This is the rear upright of the left side wall of an outdoor potting bench, and one of its feet. Heights are from the ground.

- The worktop rests on its top at 895 mm.
- The side's rails meet its front edge at 81 to 118 mm and 862 to 895 mm. Their tenons are 8.2 mm thick and 9.5 mm long.
- Between the rails, 8 mm boards run 9.5 mm into the same edge and must be free to swell in height.
- Two back frames, each 20 mm thick and 407 mm high, stand one on the other from 81 mm up. They butt against the leg's inner face, flush with its rear.
- Worst load: about 700 N downward, with a bag of soil on the corner above.
- The foot stands on wet ground.
- 3,000 a year.

One groove can take both the tenons and the boards, so the leg is a plain spruce bar, 33 x 20 x 895 mm, with a groove 8.4 mm wide and 10 mm deep in its front edge. That leaves 5.8 mm of wood on each side.

The groove runs out at the top and ends in the cutter's radius about 4 mm below the bottom rail. The foot beneath stays solid and has no slot to hold water.

Four countersunk holes cross the leg from outside, two for each back frame, at 171, 398, 578 and 805 mm. They lie 10 mm from the rear face, which puts the screws in the middle of the 20 mm back frames.

At a screw hole about 495 mm² remains, so 700 N makes 1.4 N/mm². The joints set the size, not the load. The bar is sawn, routed on one edge, drilled and stained.

The model, in OpenSCAD:

```openscad
// Left rear leg.

$fn = 96;

W = 33;  // face and thickness of the frame stock
T = 20;
GROOVE = 10;
PLAY = 0.4;
BOARD_T = 8;
BOARD_SLOT = BOARD_T + PLAY;
SCREW = 3.5;
CLEAR = 4;
WORK_Z = 910;
TOP_T = 15;
LOW = 81;
HIGH = WORK_Z - TOP_T;
MID_Z = (LOW + HIGH) / 2;
BACK_H = MID_Z - LOW;
BACK_SCREW_Z = [90, BACK_H - 90];
EPS = 0.01;

// Stands at the side `hand` of a frame; its groove faces the middle and ends above the leg.
module stile(length, slot, hand, w = W, t = T, leg = 0) {
    difference() {
        translate([-w / 2, -t / 2, 0])
            cube([w, t, length]);
        translate([-hand * w / 2, 0, 0])
            rotate([90, 0, 90])
                linear_extrude(height = 2 * GROOVE, center = true)
                    hull()
                        for (z = [leg, length + slot])
                            translate([0, z])
                                circle(d = slot);
    }
}

// Goes down from z = 0, with a 90 degree countersink.
module csk_hole(d, csk_d, depth) {
    translate([0, 0, -depth - EPS])
        cylinder(d = d, h = depth + 2 * EPS);
    translate([0, 0, -csk_d / 2])
        cylinder(r1 = 0, r2 = csk_d / 2 + EPS, h = csk_d / 2 + EPS);
}

difference() {
    stile(HIGH, BOARD_SLOT, 1, leg = LOW);
    for (foot = [LOW, MID_Z], z = BACK_SCREW_Z)
        translate([(W - T) / 2, T / 2, foot + z])
            rotate([-90, 0, 0])
                csk_hole(CLEAR, 2 * SCREW, T);
}
```
